- Closes the underside of a motor pod at the end of a drone's arm, and cools the motor controller inside.
- Pod underside, from the motor's axis with x outward: a 70 mm circle drawn out by tangents to an inner end 40 mm wide at x = -38 and an outer end 38 mm wide at x = 40.
- Two M3 threads in the pod at (0, ±31), for cap screws with 5.5 mm heads.
- The potted controller, 37 x 44 mm, is bonded to the inner face. It gives off about 13 W in hover: 3 % of 427 W.
- The arm rises 4° outward. Rain that gets in must find its way out.
- Every gram sits at the arm's end.
- 300 a year.

Heat has to leave through this lid, so it is 6061 and not plastic. At 300 a year a die-casting tool is hard to justify, and the shape can be milled from 4 mm plate held on tape.

The base is 1.5 mm thick, with fins 2.5 mm high across the arm. Twelve grooves of 3.4 mm at 5 mm pitch leave fins of about 1.6 mm. With the middle channel, the groove walls add 26 x 2.5 = 65 mm to a 78 mm length, so the cooled surface is about 1.8 times that of a flat plate. All grooves run out at both edges, so a cutter passes straight through.

The middle channel is 8 mm wide and gives the two screw heads a flat seat. The inner face stays flat for the controller's bond.

Since the arm rises outward, water gathers at the inner end. A 3 mm drain sits there at x = -27.5, in the floor of a groove.

CAD program (build123d, mm):

```python
"""Finned cover."""

from math import acos, atan2, copysign, cos, degrees, hypot, radians, sin
from build123d import *

CLEAR = {3: 3.4, 4: 4.5}                    # clearance holes
MOTOR_D = 70
POD_NECK = (-38, 20)
POD_NOSE = (40, 19)
COVER_SCREW_Y = 31
DRAIN = (-27.5, 3)
COVER_T, FIN_H, FIN_GAP, FIN_PITCH, FIN_LAND = 1.5, 2.5, 3.4, 5, 8
FIN_GAPS = [side * (7.5 + FIN_PITCH * k) for side in (-1, 1) for k in range(6)]
X = Vector(1, 0, 0)
Z = Vector(0, 0, 1)
CUT = Mode.SUBTRACT
SIDES = (1, -1)


def sind(angle):
    return sin(radians(angle))


def cosd(angle):
    return cos(radians(angle))


def polar(r, angle):
    return r * cosd(angle), r * sind(angle)


def span(size, middle=0):
    return middle - size / 2, middle + size / 2


def outline(points, plane=Plane.XY, r=0):
    with BuildSketch(plane) as sketch:
        with BuildLine():
            Polyline(*points, close=True)
        make_face()
        if r:
            fillet(sketch.vertices(), r)
    return sketch.sketch


def rectangle(u, v, plane=Plane.XY, r=0):
    return outline([(u[0], v[0]), (u[1], v[0]), (u[1], v[1]), (u[0], v[1])], plane, r)


def disc(d, plane=Plane.XY):
    with BuildSketch(plane) as sketch:
        Circle(d / 2)
    return sketch.sketch


def pad(x, y, z, r=0, along=Z, mode=Mode.ADD):
    """A rectangle extruded between these limits, with its edges along one axis rounded."""
    plane, u, v, w = (Plane.XY, x, y, z) if along is Z else (Plane.YZ, y, z, x) if along is X else (Plane.ZX, z, x, y)
    extrude(rectangle(u, v, plane.offset(min(w)), r), abs(w[1] - w[0]), dir=along, mode=mode)


def pocket(x, y, z, r=0, along=Z):
    pad(x, y, z, r, along, CUT)


def boss(at, way, d, length, mode=Mode.ADD):
    extrude(disc(d, Plane(at, z_dir=way)), length, mode=mode)


def hole(at, way, d, depth):
    boss(at, way, d, depth, CUT)


def pod_plan():
    """The motor's circle, drawn out along tangents to the neck and to the nose."""
    r = MOTOR_D / 2
    touch = [polar(r, degrees(atan2(y, x) + copysign(acos(r / hypot(x, y)), x))) for x, y in (POD_NECK, POD_NOSE)]
    with BuildSketch() as sketch:
        with BuildLine():
            for side in SIDES:
                neck, a, b, nose = [(x, side * y) for x, y in (POD_NECK, *touch, POD_NOSE)]
                Line(neck, a)
                ThreePointArc(a, (0, side * r), b)
                Line(b, nose)
            for x, y in (POD_NECK, POD_NOSE):
                Line((x, -y), (x, y))
        make_face()
    return sketch.sketch


with BuildPart() as part:
    extrude(pod_plan(), COVER_T + FIN_H, dir=-Z)
    for x, width in [(0, FIN_LAND), *((x, FIN_GAP) for x in FIN_GAPS)]:
        pocket(span(width, x), span(2 * MOTOR_D), (-COVER_T - FIN_H, -COVER_T))
    with Locations((0, COVER_SCREW_Y), (0, -COVER_SCREW_Y)):
        Hole(CLEAR[3] / 2)
    hole((DRAIN[0], 0, 0), -Z, DRAIN[1], COVER_T)

result = part.part
```
